Needed: 240 motor pinions a year for the track drives of a mobile robot. Distances are from the gearmotor's mounting face, outward along its shaft.

- The mating gear has 72 hardened teeth of module 1.5. Its face runs from 10 to 24 mm, and its axis lies 76.5 mm from the motor's.
- The motor's shaft is 10 mm in diameter and 24 mm long. Its 3 mm key stands 1.2 mm proud from 10 to 22 mm.
- The motor is mounted on a wall 8 mm thick, which the pinion must not touch.
- The next wall begins at 26 mm.
- The gear's shaft peaks at 50 N m, in both directions, with frequent reversals.

Centres of 76.5 mm at module 1.5 leave 30 teeth for the pinion, which makes 2.4:1. Its peak torque is then 50 / 2.4 = 21 N m.

It is 15 mm wide, from 9 to 24 mm. That clears the motor's wall by 1 mm and covers the gear's whole 14 mm face, with 1 mm over on the motor's side.

The teeth are hobbed in 42CrMo4 and hardened, since each pinion tooth meets the gear 2.4 times as often as a gear tooth meets the pinion. The bore is ground true to them afterwards.

The keyway is broached right through. The key alone would carry 21 / 0.005 = 4.2 kN on about 14 mm², or 290 MPa. That is too much under frequent reversals, and the key doesn't stop the pinion from sliding along the shaft into a wall. The pinion must therefore also be bonded on the shaft with a high-strength retaining compound, which the plain 10 mm ground bore suits. On the bore's 420 mm² or so beside the keyway, the whole 4.2 kN is 10 MPa, where such a compound holds about 25 MPa.

The part in FreeCAD (millimetres):

```python
"""Track pinion."""

import math
import FreeCAD as App
import Part
from FreeCAD import Vector

TRACK_MODULE = 1.5
TRACK_PINION = 30
TRACK_SHAFT = 10


def polar(r, angle):
    return Vector(r * math.cos(math.radians(angle)), r * math.sin(math.radians(angle)), 0)


def seat(mouth, floor, d, lead=0.5):
    """A bore with a lead-in chamfer at its mouth, which is its low end."""
    section = Part.makePolygon([
        Vector(0, 0, mouth),
        Vector(0, 0, floor),
        Vector(d / 2, 0, floor),
        Vector(d / 2, 0, mouth + lead),
        Vector(d / 2 + lead, 0, mouth),
        Vector(0, 0, mouth),
    ])
    return Part.Face(section).revolve(Vector(0, 0, 0), Vector(0, 0, 1), 360)


def tooth_half(module, teeth, backlash, r):
    """Half the angle that an involute tooth takes up at that radius."""
    pitch, pressure = module * teeth / 2, math.radians(20)
    angle = math.acos(min(pitch * math.cos(pressure) / r, 1))
    return math.degrees(math.pi / 2 / teeth - backlash / 2 / pitch + math.tan(pressure) - pressure - math.tan(angle) + angle)


def involute(module, teeth, backlash):
    """A gear's outline across its axis, with a tooth on +x."""
    tip, root = module * (teeth / 2 + 1), module * (teeth / 2 - 1.25)
    halves = {r: tooth_half(module, teeth, backlash, r) for r in (root, (root + tip) / 2, tip)}
    edges = []
    for k in range(teeth):
        mid = 360 * k / teeth
        rising = [polar(r, mid - half) for r, half in halves.items()]
        falling = [polar(r, mid + half) for r, half in reversed(list(halves.items()))]
        following = polar(root, mid + 360 / teeth - halves[root])
        edges += [
            Part.Arc(*rising).toShape(),
            Part.Arc(rising[-1], polar(tip, mid), falling[0]).toShape(),
            Part.Arc(*falling).toShape(),
            Part.LineSegment(falling[-1], following).toShape(),
        ]
    return Part.Face(Part.Wire(edges))


SPUR_BACKLASH = 0.08


def keyway_top(width, r):
    return round(r + 0.4 * width + 0.3, 2)


def keyway(width, r, start, end):
    return Part.makeBox(keyway_top(width, r), width, end - start, Vector(0, -width / 2, start))


def pinion(module, teeth, bore, start, end):
    blank = involute(module, teeth, SPUR_BACKLASH)
    blank.translate(Vector(0, 0, start))
    gear = blank.extrude(Vector(0, 0, end - start))
    return gear.cut(seat(start, end, bore, lead=0.3))


PINION_SPAN = (9, 24)

gear = pinion(TRACK_MODULE, TRACK_PINION, TRACK_SHAFT, *PINION_SPAN)
gear = gear.cut(keyway(3, TRACK_SHAFT / 2, *PINION_SPAN))

result = gear
Part.show(result)
```
